Relay blades plug into a socket and must find a springy grip there, 14 per socket, so 7,000,000 grips a year. Heights count from the top of the brass strip that carries the part; x counts from the blade's middle plane.

- The blade is 0.5 thick and 2.6 wide. It comes from above and stops with its tip at 2.9.
- A guide above it, with its underside at 7.9, lets the blade wander within a gap of 1.0.
- Press on each face of the blade with at least 1 N, and take no more than 9 N to enter.
- Carry 5 A in a cabinet at 55 °C.
- The strip is 2.3 wide and 0.5 thick, with a 0.8 locating hole at x 0.6. The joint must be permanent and conduct well.
- The surrounding cell is 4.4 x 3.0 at the strip, centred on x 0.6, and narrows to 4.3 x 2.9 at the top. The part is lowered into it blind.

Two leaves rising from one heel grip the blade from both sides. Phosphor bronze, 0.35 thick and 2.4 wide, keeps its spring when warm, and silver plating keeps the contact clean. The blank is stamped, and the leaves are then closed over a mandrel that sets the throat.

The throat lies 5.3 up and is 0.03 wide, so the blade moves each leaf about 0.23. I estimate 2.6 N per leaf, which gives 6 x 2.6 x 5.3 / (2.4 x 0.35²) = 280 MPa. Entering over the 20 degree flare takes 2 x 2.6 x 0.74 = 3.8 N at a friction of 0.3. The mouth is 1.6 wide, more than the 1.0 in which the blade can wander.

The leaves lean unequally, which puts the middle of the heel's 1.8 long flat at x 0.6, over the strip's hole. A dimple there, 1.0 across and 0.2 high, locates the part and serves as the weld's projection, away from the bends. One only 0.8 across would fail as a projection: the 0.8 hole would swallow it whole and the heel would lie flat on the strip, so nothing would gather the current. The larger dimple's cone, 0.6 across at its tip, still finds the hole but bears on its rim, and holds the heel 0.1 off the strip until the weld lets it down. Chamfered tips help it find the cell.

The part in CadQuery (millimetres):

```python
"""Tulip contact."""

import cadquery as cq

TULIP_T, TULIP_W, TULIP_R, TULIP_LEAD_IN = 0.35, 2.4, 0.7, 0.5
MOUTH, THROAT, HEEL = (-0.95, 0.95), (-0.16, 0.1), (-1.4, 3)  # corners of the two leaves
MOUTH_Z, THROAT_Z = 7.6, 5.3  # a 0.5 blade spreads the throat from 0.03
HEEL_X = 0.6  # middle of the heel's flat
LEAVES = [list(zip(corners, (TULIP_T / 2, THROAT_Z, MOUTH_Z))) for corners in zip(HEEL, THROAT, MOUTH)]
TULIP = LEAVES[0][::-1] + LEAVES[1]
DIMPLE_D, DIMPLE_H = 1.0, 0.2  # it locates the heel in the strip's 0.8 hole and, bearing on the rim, is the weld's projection


def band(plane, points, thickness, width, radius):
    """Sheet bent along a centre line, standing out equally to both sides of the plane."""
    points = [cq.Vector(*p) for p in points]
    up = cq.Vector(0, 0, 1)
    start = points[0] + up.cross((points[1] - points[0]).normalized()) * (thickness / 2)
    outline = cq.Workplane(plane).moveTo(start.x, start.y)

    # Up the left side of the centre line, across the end, and back along the other side
    for path in (points, points[::-1]):
        steps = [(b - a).normalized() for a, b in zip(path, path[1:])]
        for corner, before, after in zip(path[1:-1], steps, steps[1:]):
            inward = (after - before).normalized()
            cos_half_turn = (before + after).Length / 2
            centre = corner + inward * ((radius + thickness / 2) / cos_half_turn)
            if before.cross(after).z > 0:  # the inside of the bend
                r, side = radius, -1
            else:
                r, side = radius + thickness, 1
            arc_start = centre + up.cross(before) * (side * r)
            arc_middle = centre - inward * r
            arc_end = centre + up.cross(after) * (side * r)
            outline = outline.lineTo(arc_start.x, arc_start.y).threePointArc(
                (arc_middle.x, arc_middle.y), (arc_end.x, arc_end.y)
            )
        half = up.cross(steps[-1]) * (thickness / 2)
        tip = path[-1] + half
        outline = outline.lineTo(tip.x, tip.y)
        if path is points:
            tip = path[-1] - half
            outline = outline.lineTo(tip.x, tip.y)

    return outline.close().extrude(width / 2, both=True)


dimple = cq.Workplane(
    obj=cq.Solid.makeCone(
        DIMPLE_D / 2 - DIMPLE_H, DIMPLE_D / 2, DIMPLE_H, pnt=cq.Vector(HEEL_X, 0, -DIMPLE_H)
    )
)

result = (
    band("XZ", TULIP, TULIP_T, TULIP_W, TULIP_R)
    # Chamfered tips find the cell
    .edges()
    .filter(lambda e: abs(e.Length() - TULIP_T) < 0.01)
    .chamfer(TULIP_LEAD_IN)
    .union(dimple)
    .cut(dimple.translate((0, 0, TULIP_T)))
)
```
